- Holds the top of a landing leg inside a drone's body. 60 a year.
- Datum: the body's vertical axis and the plane of the arms; x right as seen from the front, y to the rear.
- Skin: nylon, 1.5 mm, a surface of revolution. Its outer face is an arc of radius 141.3 mm centred 145 mm from the axis and 36.3 above the plane.
- Leg: a 12 mm tube that enters at (148.7, 140, -92.3) and leans 25° inward, toward the y-z plane, as it rises. It has an M4 thread in its end and must be replaceable from outside; a driver reaches down its line from above.
- Neighbours: an upright plate, 46 mm wide, centred on bearing 30°; a deck on an edge strip whose underside is at -43.5.
- Load: landing, 147 N upward at the foot, which bends the leg with 23 N m where it enters.

The pad has to follow a doubly curved skin while the leg comes through it at a slant. No cutter or simple mould does that cheaply for 60 pieces, so it is printed in PA12 powder.

The leg slides 34 mm into a 12.1 mm bore in a 20 mm post and stops on a 4 mm floor. An M4 screw through that floor draws it home, and undoing it frees the leg. The bore widens to 12.6 mm over its last 3 mm, so a drill can finish it to size. Over the remaining 31 mm, 23 N m presses the wall with about 12 MPa.

An 84 mm pad, 3 mm thick, spreads the load over the skin, with 0.1 mm left for glue. Two crossed 2 mm webs brace the post to it. Four 8 mm bosses stand square to the skin and take threaded inserts for screws from outside, which hold if the bond lets go. One side is cut flat, 1 mm clear of the upright.

CAD program (OpenSCAD, mm):

```openscad
// Right leg mount.

$fn = 96;

JOINT_R = 358;
ARM_Z = 450;
BAY_ANGLES = [for (a = [30:60:330]) a];  // between the arms
PAD_GLUE = 0.1;
CLEAR_M4 = 4.5;
INSERT_HOLE = 4;
SKIN = 1.5;
FLANK_AT = [178, -3];
FLANK_R = 90;
FLANK_LOW = -50;  // the flank's arc starts at this angle
BELLY = -105;
UPRIGHT_W = 46;
SLEEVE_D = 32;
SKID_X = 308;
SKID_Z = SLEEVE_D / 2;
LEG_Y = 140;
LEG_SPLAY = 25;
LEG_ENTRY = 377;
MOUNT_SEAT = 36;
MOUNT_FLOOR = 4;
MOUNT_PAD = 84;
MOUNT_T = 3;
MOUNT_WEB = 2;
MOUNT_D = 20;
MOUNT_BORE = 12.1;
MOUNT_BOSS = 8;
MOUNT_RELIEF_D = 12.6;  // room for the drill to run out
MOUNT_RELIEF_L = 3;
MOUNT_SCREWS = [[178, 41], [228, 39], [184, 51], [222, 50]];  // through the skin: radius and bearing
eps = 0.01;

function polar(r, angle, at = [0, 0]) = at + r * [cos(angle), sin(angle)];

BILGE_TOP = polar(FLANK_R, FLANK_LOW, FLANK_AT);
BILGE_R = (BILGE_TOP[1] - BELLY) / (1 + sin(FLANK_LOW));
BILGE_AT = polar(FLANK_R - BILGE_R, FLANK_LOW, FLANK_AT);

top = MOUNT_SEAT + MOUNT_FLOOR;

module drum(d, start, end) {
    translate([0, 0, start]) cylinder(d = d, h = end - start);
}

// From the body's frame to that of the rear leg on the +x side, where it enters.
module from_body() {
    translate([0, 0, -LEG_ENTRY])
        rotate([0, 0, 180])
            rotate([0, LEG_SPLAY, 0])
                translate([-SKID_X, -LEG_Y, ARM_Z - SKID_Z])
                    children();
}

// The place on the bilge's skin at that radius and bearing; z points into the body.
module on_bilge(r, bearing) {
    slope = -acos((r - BILGE_AT[0]) / BILGE_R);
    at = polar(BILGE_R, slope, BILGE_AT);
    rotate([0, 0, bearing])
        translate([at[0], 0, at[1]])
            rotate([0, 90 - slope, 0])
                rotate([180, 0, 0])
                    children();
}

module at_screws() {
    from_body()
        for (place = MOUNT_SCREWS)
            on_bilge(place[0], place[1]) children();
}

// Half of the body's section up to its widest point, that far inside the skin.
module body_section(inset) {
    bilge_steps = 32;
    flank_steps = 25;
    polygon(concat(
        [[0, BELLY + inset]],
        [for (i = [0:bilge_steps])
            polar(BILGE_R - inset, -90 + (FLANK_LOW + 90) * i / bilge_steps, BILGE_AT)],
        [for (i = [1:flank_steps])
            polar(FLANK_R - inset, FLANK_LOW * (1 - i / flank_steps), FLANK_AT)],
        [[0, FLANK_AT[1]]]
    ));
}

// A quarter of the solid body, that far inside its skin, as the rear leg on the +x side meets it.
module bilge(inset) {
    from_body()
        rotate_extrude(angle = 90, $fn = 360)
            body_section(inset);
}

// The room beside the upright.
module beside_upright() {
    from_body()
        rotate([0, 0, BAY_ANGLES[0]])
            translate([0, UPRIGHT_W / 2 + 1, BELLY])
                cube([JOINT_R, JOINT_R, -BELLY]);
}

module web() {
    foot = MOUNT_PAD / 2 + 4;
    height = MOUNT_SEAT + 10;
    head = foot - height / tan(50);
    rotate([90, 0, 0])
        linear_extrude(MOUNT_WEB, center = true)
            polygon([
                [-foot, MOUNT_SEAT - height],
                [foot, MOUNT_SEAT - height],
                [head, MOUNT_SEAT],
                [-head, MOUNT_SEAT]
            ]);
}

// A socket on a pad that follows the shell; z runs up the leg from where it enters.
module right_leg_mount() {
    difference() {
        intersection() {
            union() {
                difference() {
                    drum(MOUNT_PAD + 2, -MOUNT_PAD / 2, top);
                    bilge(SKIN + PAD_GLUE + MOUNT_T);
                }
                drum(MOUNT_D, -MOUNT_D, top);
                at_screws() drum(MOUNT_BOSS, 0, SKIN + MOUNT_BOSS);
                for (turn = [45, 135])  // webs
                    rotate([0, 0, turn]) web();
            }
            drum(MOUNT_PAD, -MOUNT_PAD / 2, top);
            bilge(SKIN + PAD_GLUE);
            beside_upright();
        }
        drum(MOUNT_BORE, -MOUNT_D, MOUNT_SEAT);
        drum(MOUNT_RELIEF_D, MOUNT_SEAT - MOUNT_RELIEF_L, MOUNT_SEAT);
        drum(CLEAR_M4, MOUNT_SEAT - eps, top + eps);
        at_screws() drum(INSERT_HOLE, 0, SKIN + MOUNT_BOSS + eps);
    }
}

right_leg_mount();
```
